A 10 kg bench instrument is lifted by a recessed grip on each side. At four times the weight each grip carries 200 N upward, and none of it should go into the plastic cover. We need 1,000 a year.

Take the flat seat in the cover's side as datum. The seat is a recess of 96.4 × 42.4 mm with 4.2 mm corners. In it is a through hole of 83.4 × 30.4 mm with 4.7 mm corners, which narrows by 1° a side and has a 1.25 mm chamfer at the seat. A steel frame stands 23 mm behind the seat, parallel to it, with two M4 threads 40 mm apart on the hole's long centre line. Cover and frame may be out of line by up to 1 mm. Bare hands, and wiping with ethanol.

To keep the load off the cover, the pocket's back must reach the frame and be clamped there. I mould a flanged cup in ABS V0: a 96 × 42 mm flange, 3 mm thick, and a body 23 mm deep that ends on the steel.

Two M4 screws go through its 2.5 mm back. At 0.6 N m each clamps with about 750 N, so at a friction of 0.2 the pair holds 300 N against 200 N. Large washers spread that on the plastic. The holes are 6 mm, which gives the 1 mm of float.

The pocket is 78 × 25 mm at the mouth and 23.5 mm deep, room for the ends of four fingers. Its front edges are rounded by 1.2 mm for the hand. A 1.25 mm radius behind the flange strengthens the root and fits the chamfer in the cover. Walls taper 1.5°, so the part leaves a two-part mould without slides. The flange has only 0.2 mm of play in its recess, so a proof load must show that the joint does not slip.

CAD program (CadQuery, mm):

```python
"""Handle."""

import cadquery as cq

GRIP_W, GRIP_H, GRIP_T, POCKET_W, POCKET_H, POCKET_DEEP, GRIP_WALL = 96, 42, 3, 78, 25, 23, 2.5
GRIP_HOLES = [(-20, 0), (20, 0)]
GRIP_ROOT = GRIP_WALL / 2  # radius behind the flange, and the chamfer of the cover's hole that clears it
M4_LOOSE = 6


def rounded_rect(width, height, radius):
    return cq.Sketch().rect(width, height).vertices().fillet(radius).reset()


def handle_pocket():
    return (
        cq.Workplane("XY", origin=(0, 0, GRIP_T))
        .placeSketch(rounded_rect(POCKET_W, POCKET_H, 2.2))
        .extrude(GRIP_WALL - GRIP_T - POCKET_DEEP, taper=1.5)
        .faces("<Z")
        .edges()
        .fillet(1)
    )


flange = cq.Workplane("XY").placeSketch(rounded_rect(GRIP_W, GRIP_H, 4)).extrude(GRIP_T)
body = (
    cq.Workplane("XY")
    .placeSketch(rounded_rect(POCKET_W + 2 * GRIP_WALL, POCKET_H + 2 * GRIP_WALL, 4.7))
    .extrude(-POCKET_DEEP, taper=1.5)
)

# the edges where the body meets the back of the flange
root = cq.selectors.BoxSelector(
    (-POCKET_W / 2 - GRIP_WALL - 1, -POCKET_H / 2 - GRIP_WALL - 1, -0.1),
    (POCKET_W / 2 + GRIP_WALL + 1, POCKET_H / 2 + GRIP_WALL + 1, 0.1),
)

handle = flange.union(body).edges(root).fillet(GRIP_ROOT)
handle = handle.cut(handle_pocket())
handle = handle.faces(">Z").edges().fillet(1.2)
handle = handle.faces("<Z").edges().fillet(2.5)
handle = handle.faces("<Z").workplane(origin=(0, 0, 0)).pushPoints(GRIP_HOLES).hole(M4_LOOSE)

result = handle
```
